- Keeps splash out of the joint between a cast housing and the plastic motor cover that stands on it.
- Datum: the motor's axis, on the housing's top face.
- That face has an outer rim from 46 to 52 mm in diameter, and three screw ribs inside it with open pockets between.
- The cover's floor is flat and wider than the rim. When clamped, metal stops hold it 1.2 mm above the housing.
- A 33 mm hub passes through the middle.
- Three M4 screws pass through at 21 mm radius, 120° apart.
- Grease may reach it from inside.
- Yearly need: 5,000.

With the gap fixed at 1.2 mm by metal stops, thickness alone sets the squeeze. A 1.5 mm sheet gives 20%, enough to seal a flat joint without bowing the plastic floor. Nitrile stands the grease.

The outline is a plain 53 mm circle, 0.5 mm past the rim all round, so a gasket laid slightly off centre still covers it. The 33.5 mm centre hole clears the hub. Three 4.5 mm holes pass the screws and leave 2 mm of rubber toward the centre hole and 3.2 mm toward the edge.

I keep it as one broad ring instead of a narrow one on the rim. It then can't slip into the pockets while the cover is lowered, and the screws locate it once they are in. Round holes and one thickness let a steel-rule die cut it in a single stroke.

The part in OpenSCAD (millimetres):

```openscad
// Cover gasket.

$fn = 96;

NECK_D = 53;
PLATE_SCREW_R = 21;
PLATE_SCREW_ANGLES = [60, 180, 300];
GASKET_T = 1.5;
FLOOR_HOLE_D = 33.5;
M4_CLEAR = 4.5;

linear_extrude(GASKET_T)
    difference() {
        circle(d = NECK_D);
        circle(d = FLOOR_HOLE_D);
        for (a = PLATE_SCREW_ANGLES)
            rotate(a)
                translate([PLATE_SCREW_R, 0])
                    circle(d = M4_CLEAR);
    }
```
